At each end of a remote's row of three AAA cells, one cell's pole has to be connected to a soldered wire. Take x from the inner face of the tray's end wall toward the cell, and z from the wall's rim into the tray. The wall is 1.5 mm thick; behind it a step stands out another 0.5 mm down to z 2.9, and further back, 3.3 mm behind the inner face, is a rib at z 7. The cell's end is 2 mm from the wall, its axis at z 4.8. The channel for the contact is 7.1 mm wide, and the battery cover leaves 0.8 mm over the rim. On the wall's inner face a wedge rises from z 1.2 to a height of 1.7 mm at z 6.6, as a stop behind the spring. The cell should be pressed with 2 to 3.5 N, through many changes of cells. The contact must go on by hand and stay put without fasteners. The yearly need is 400,000.

One strip does everything here: spring, clip and solder tag. It is stamped and bent from 0.15 mm stainless spring steel 301, nickel-plated so that it takes solder, and 7 mm wide to fill the channel.

Hooked over the wall, it ends on the cell's side in a leaf 6.6 mm long. Behind a cell it stands out 17.5° and bridges the 2 mm to the cell. At 3.5 N, with a lever of 7.2 mm to the top of the hook, the strip sees 6 × 3.5 × 7.2 / (7 × 0.15²) = 960 MPa. Only a spring-hard temper takes that again and again.

The program draws the strip free, as it is formed. Formed as it sits behind a cell, the leaf would only touch the cell, with next to no force instead of at least 2 N. So the leaf is formed 12° further out, at 29.5°, and the leg behind the wall 6° further back. The cell and the rib press them in again, by 6.6 × (sin 29.5° − sin 17.5°) + 7.2 × sin 6° = 2 mm at the leaf's tip. From leaf to heel the strip yields 0.91 × 7.2² × (2/3 × 7.2 + 2) / (193,000 × 7 × 0.15³ / 12) = 0.84 mm per newton; the 0.91 is there because so wide a strip can't curl across its width. That gives 2.4 N with the leaf at 17.5°. The shortest AAA cell, 43.3 mm instead of 44.3 mm, lets the leaf at each end out by another 0.5 mm. There the lever is 7 mm and the strip yields 0.78 mm per newton, which leaves 1.5 / 0.78 = 1.9 N, just under the 2 N asked.

Behind the wall the strip steps in under the 0.5 mm step, so it snaps on and can't lift off. Its tail runs on to a heel against the rib, which holds it in there. Without that support the leaf's push would rock the whole contact on the wall.

The end past the heel turns back to lead it in, and gives the wire a place to be soldered. The bends have an inner radius of 0.6 mm, four times the thickness, so the hard strip doesn't crack.

CAD program (FreeCAD, mm):

```python
"""End contact, drawn free, as it is formed."""

import math
import FreeCAD as App
import Part
from FreeCAD import Vector

LEAST_DRAFT = 0.6
TRAY_WALL = 1.5
HUMP_Z = -20.4
LID_THICK = 1.5
STRIP, STRIP_BEND, STRIP_RISE = 0.15, 0.6, 0.55  # cell contacts: thickness, inner radius, and room over the wall
CONTACT_WIDTH, CONTACT_Z, CONTACT_LEAF, CONTACT_ANGLE = 7, -18.1, 6.6, 17.5
CONTACT_PRESET, HEEL_PRESET = 12, 6  # degrees that the leaf and the leg behind the wall are formed further than they sit behind a cell
HEEL_GAP, HEEL_Z, HEEL_TOE = 3.2, 7, (0.3, 1.2)  # the tail's heel bears on a rib behind the wall, so that the contact can't rock; its toe leads it in
CATCH, CATCH_LENGTH = 0.5, 2.9  # a step on each end wall, behind which the contacts snap


def slope(degrees):
    return math.tan(math.radians(degrees))


def polar(radius, degrees):
    return radius * math.cos(math.radians(degrees)), radius * math.sin(math.radians(degrees))


def contact_line():
    """The corners (x, z) of a contact's middle line: toe, heel on its rib, nose behind the catch, over the wall, and the leaf. X toward the cell, Z into the tray."""
    mid, knee = STRIP / 2, 0.3
    outer, over, (up, out) = -TRAY_WALL - CATCH - mid, -STRIP_RISE - mid, polar(CONTACT_LEAF, CONTACT_ANGLE + CONTACT_PRESET)
    heel = mid / 2 - HEEL_GAP - (CONTACT_Z + HEEL_Z - HUMP_Z - LID_THICK) * slope(LEAST_DRAFT)
    tail = [(heel + HEEL_TOE[0], HEEL_Z + HEEL_TOE[1]), (heel, HEEL_Z)]
    leg, (cos, sin) = [*tail, (outer + CATCH, CATCH_LENGTH + 0.8), (outer, CATCH_LENGTH + 0.1)], polar(1, HEEL_PRESET)
    leg = [(outer + (x - outer) * cos - (z - over) * sin, over + (x - outer) * sin + (z - over) * cos) for x, z in leg]  # turned back about the hook's outer corner
    return [*leg, (outer, over), (mid, over), (mid, knee), (mid + out, knee + up)]


def strip_side(corners):
    """The lines and bends of the strip's face on one side of its middle line; the reversed corners give the other side."""
    def shift(direction):
        return Vector(0, 1, 0).cross(direction).normalize() * (STRIP / 2)

    radius = STRIP_BEND + STRIP / 2
    ways = [(b - a).normalize() for a, b in zip(corners, corners[1:])]
    curves, start = [], corners[0] + shift(ways[0])
    for corner, way_in, way_out in zip(corners[1:-1], ways, ways[1:]):
        half_turn = way_in.getAngle(way_out) / 2
        reach = radius * math.tan(half_turn)
        inward = (way_out - way_in).normalize()
        first = corner - way_in * reach + shift(way_in)
        middle = corner + inward * (radius / math.cos(half_turn) - radius) + shift(way_in + way_out)
        last = corner + way_out * reach + shift(way_out)
        curves += [Part.LineSegment(start, first), Part.Arc(first, middle, last)]
        start = last
    return [*curves, Part.LineSegment(start, corners[-1] + shift(ways[-1]))]


half = CONTACT_WIDTH / 2

corners = [Vector(x, -half, z) for x, z in contact_line()]
there, back = strip_side(corners), strip_side(corners[::-1])
outline = [
    *there,
    Part.LineSegment(there[-1].EndPoint, back[0].StartPoint),
    *back,
    Part.LineSegment(back[-1].EndPoint, there[0].StartPoint),
]
strip = Part.Face(Part.Wire([curve.toShape() for curve in outline])).extrude(Vector(0, 2 * half, 0))

result = strip
Part.show(result)
```
